A floor-standing measuring instrument has a frame of 40 mm square steel tube. Six identical rails tie its front to its rear.

- Every place is a gap of 481 mm: four between the legs, two between the upper front and rear rails.
- In two places the rail carries the instrument's stone base on rubber pads of 40 mm diameter, centred 107.5 and 467.5 mm from its front end. The rear pad laps onto the rear rail, so both tops must be level.
- Worst load: 155 kg of stone and column plus 500 N from a person leaning, 2,000 N in all, on the front pad alone.
- In three places, drawer carriers hang from the underside, 62 to 87 and 434 to 459 mm from the front end.
- Along the top of the two upper outer rails lies a support for the worktop.
- Inspection room at 20 °C; drinks get spilt.
- 720 a year.

The rail must fill a 481 mm gap, lie level with 40 mm tube and carry 2,000 N at one pad. I use the frame's own section, 40 x 40 x 3 tube in S235, sawn square to 481 mm. It welds straight to its neighbours, and its flat top and underside take pads and drawer carriers without brackets.

With the ends free to turn, the stress under the front pad is 2,000 x 107.5 x 373.5 / 481 / 4,860 = 34 MPa, against 235 MPa at yield. The sag there is about 0.1 mm.

There are no holes, as everything is welded or glued on. One length and one section therefore serve all six places, and the saw needs a single stop setting. The rail is powder-coated with the finished cabinet, which covers the welds against spills.

CAD program (FreeCAD, mm):

```python
"""Cross rail."""

import FreeCAD as App
import Part
from FreeCAD import Vector

SHEET = 1.5
CAB_BACK = 305
SKIN_BACK = CAB_BACK - SHEET
RECESS_Y = -259
TUBE, TUBE_WALL = 40, 3  # frame
LEG_YS = (RECESS_Y + SHEET + TUBE / 2, SKIN_BACK - TUBE / 2)


def rounded_bar(size, length, radius):
    """A square bar along y, centred on the origin, with its long edges rounded."""
    bar = Part.makeBox(size, length, size, Vector(-size / 2, -length / 2, -size / 2))
    long_edges = [e for e in bar.Edges if e.BoundBox.YLength > length / 2]
    return bar.makeFillet(radius, long_edges)


def box_tube(length, size=TUBE, wall=TUBE_WALL):
    outside = rounded_bar(size, length, wall + 1)
    inside = rounded_bar(size - 2 * wall, length, 1)
    return outside.cut(inside)


def make_cross_rail():
    return box_tube(LEG_YS[1] - LEG_YS[0] - TUBE)


result = make_cross_rail()
Part.show(result)
```
